A gear motor lies across a sheet-metal box and drives a chain that runs straight down outside the box wall. We need its mount, 600 a year.

Datum: x = 0 at the motor's mounting face, positive toward the motor; y = 0 at its axis; z = 0 on the box floor.

- Motor: axis at z = 73, 80 mm pilot, four M10 on a 92 mm square. Its body is up to 130 mm square from x = 52 on.
- The chain runs at x = -38 and pulls down with up to 3,800 N. Its tension is set by moving the motor 5 mm up or down.
- Box wall: inner face at x = -6. An opening 120 mm wide and 128 mm high, centred on the motor's axis, lets the shaft and the bolt heads through. A frame beam runs under the floor there.
- The floor is 1.5 mm thick. Frame ties 30 mm wide lie under it, centred at y = ±74.
- A fan cable passes along the top and needs tying at two points.

The bay is vented and damp.

The chain pulls outside the box, so it tries to tip the mount over the wall. A plain upright plate would hinge at its foot. A channel with two legs reaching 75 mm back resists that: 3,800 N x 36 mm about the web's foot is 137 N m, which lifts the tabs, 47 mm behind it, with 2,900 N.

- Each leg has a 46 mm tab that passes through the thin floor and is welded to the tie below. Two tabs of 46 x 4 mm see 8 MPa.
- The web stands above the frame beam and takes the downward pull.
- The legs are 140 mm apart inside, so the 130 mm body fits between them. They taper toward the top.
- Pilot and bolt holes are vertical slots with 10 mm travel, which sets the chain.
- Two small slots near the top edge take cable ties.

S235 sheet, 4 mm, laser-cut and folded twice. It is painted after welding, against the damp.

CAD program (CadQuery, mm):

```python
"""Motor mount. A channel whose tabs reach through the box floor to the ties; its slots set the chain's tension."""

import cadquery as cq

CLEAR = {3: 3.2, 4: 4.5, 5: 5.5, 6: 6.6, 8: 9, 10: 11}  # clearance holes
SKIN = 1.5
CHANNEL = 4
DECK = 400
SPROCKET_Z = 215
CENTRES = 259.54
MOTOR_Z = SPROCKET_Z + CENTRES
REDUCER_BOLTS = 92
PILOT_D = 80
CHAIN_TAKE_UP = 10
MOUNT_HALF, MOUNT_H, MOUNT_LEG, MOUNT_TAB, MOUNT_TIE = 74, 145, 75, (22, 68), 28
FLOOR = DECK + SKIN

inside = (
    cq.Workplane("XY")
    .box(MOUNT_LEG, 2 * (MOUNT_HALF - CHANNEL), MOUNT_H, centered=(False, True, False))
    .edges("|Z and <X")
    .fillet(CHANNEL)
)
mount = (
    cq.Workplane("XY", origin=(-CHANNEL, 0, 0))
    .box(MOUNT_LEG + CHANNEL, 2 * MOUNT_HALF, MOUNT_H, centered=(False, True, False))
    .edges("|Z and <X")
    .fillet(2 * CHANNEL)
    .cut(inside)
)

tab_x = sum(MOUNT_TAB) / 2
tab_y = MOUNT_HALF - CHANNEL / 2
tabs = (
    cq.Workplane("XY")
    .pushPoints([(tab_x, -tab_y), (tab_x, tab_y)])
    .rect(MOUNT_TAB[1] - MOUNT_TAB[0], CHANNEL)
    .extrude(-SKIN)
)

slope = (
    cq.Workplane("XZ")
    .polyline([(MOUNT_LEG, 20), (MOUNT_LEG, MOUNT_H), (22, MOUNT_H)])
    .close()
    .extrude(MOUNT_HALF, both=True)
)

motor_slots = (
    cq.Workplane("YZ", origin=(0, 0, MOTOR_Z - FLOOR))
    .slot2D(CHAIN_TAKE_UP + PILOT_D + 0.4, PILOT_D + 0.4, 90)
    .rarray(REDUCER_BOLTS, REDUCER_BOLTS, 2, 2)
    .slot2D(CHAIN_TAKE_UP + CLEAR[10], CLEAR[10], 90)
    .extrude(-CHANNEL)
)

# for the ties of the fan's lead
tie_slots = (
    cq.Workplane("YZ")
    .pushPoints([(-MOUNT_TIE, MOUNT_H - 6), (MOUNT_TIE, MOUNT_H - 6)])
    .slot2D(10, CHANNEL)
    .extrude(-CHANNEL)
)

result = mount.union(tabs).cut(slope).cut(motor_slots).cut(tie_slots)
```
